Springs at one potential press on a copper post at another, 1,200 V apart. This part passes the force and blocks the voltage. Heights are from its underside.

- Underside: rests on a mica sheet over the post's head, 24 mm across. The mica is 28 mm across and 0.3 mm thick, inside a PTFE liner with a 30.3 mm bore.
- Post stem through it: 11 mm.
- On top: a steel washer, 14.4 mm inside and 20 mm outside, pressing with 5,250 N.
- Above that: disc springs with a 16.3 mm bore, 31.5 mm outside. Their inner edges lie between heights 2.5 and 6.25, their outer edges 0.3 mm higher.
- From springs to stem, through gas or over surfaces: at least 6 mm.
- A wire leaves the stem sideways, centred at height 14.2.
- Surroundings: dry nitrogen, up to 125 °C.
- 20,000 are needed each year.

Force, heat and voltage together point to alumina, pressed, fired and ground.

A flat washer with a loose sleeve would leave a seam straight from the steel washer to the stem. So flange and neck are one piece. The neck is 14 mm outside, passing the springs with 1.15 mm to spare, and 12 mm high. From the top spring's inner edge, which the flange lifts to height 6.55, to the neck's rim is 5.6 mm, and across to the stem another 1.5 mm: 7.1 mm in all. The neck stops below the middle of the wire's exit.

The hole is 11.4 mm, leaving a neck wall of 1.3 mm. The flange covers the post's head at 24 mm and is 1.8 mm thick. Under the steel washer's 151 mm², the load averages 35 MPa in compression, which alumina bears easily.

Round the flange the way is shorter. The springs overhang it, and the post's head is the same copper as the stem. With a 1.5 mm flange and the 28 mm mica, from the springs down to the mica's edge would be 2.7 mm of gas, and round and under the mica another 2.3 mm: 5.0 mm in all, 1 mm short of the 6 mm. So the flange is 1.8 mm thick, and the mica's designer is asked for 30 mm across, which still enters the liner's 30.3 mm bore. That makes 3.1 mm of gas and 3.3 mm round and under the mica: 6.4 mm. With the 28 mm mica it is still only 3.0 mm and 2.3 mm, 5.3 mm in all and 0.7 mm short, so no washer is fitted until the wider mica is there. The springs sit 0.3 mm higher than the brief has them, and the designer of the tube that is staked over them is asked to set the stakes 0.3 mm higher too.

The model, in OpenSCAD:

```openscad
// Insulating washer.

$fn = 96;

PLAY = 0.2;
HEAD_D = 24;
STEM_D = 11;
ALUMINA_T = 1.8;
NECK_D = 14;
NECK_H = 12;
STEM_HOLE = STEM_D + 2 * PLAY;

module ring(d, bore, height) {
    linear_extrude(height)
        difference() {
            circle(d = d);
            circle(d = bore);
        }
}

module washer() {
    union() {
        ring(HEAD_D, STEM_HOLE, ALUMINA_T);
        ring(NECK_D, STEM_HOLE, NECK_H);
    }
}

washer();
```
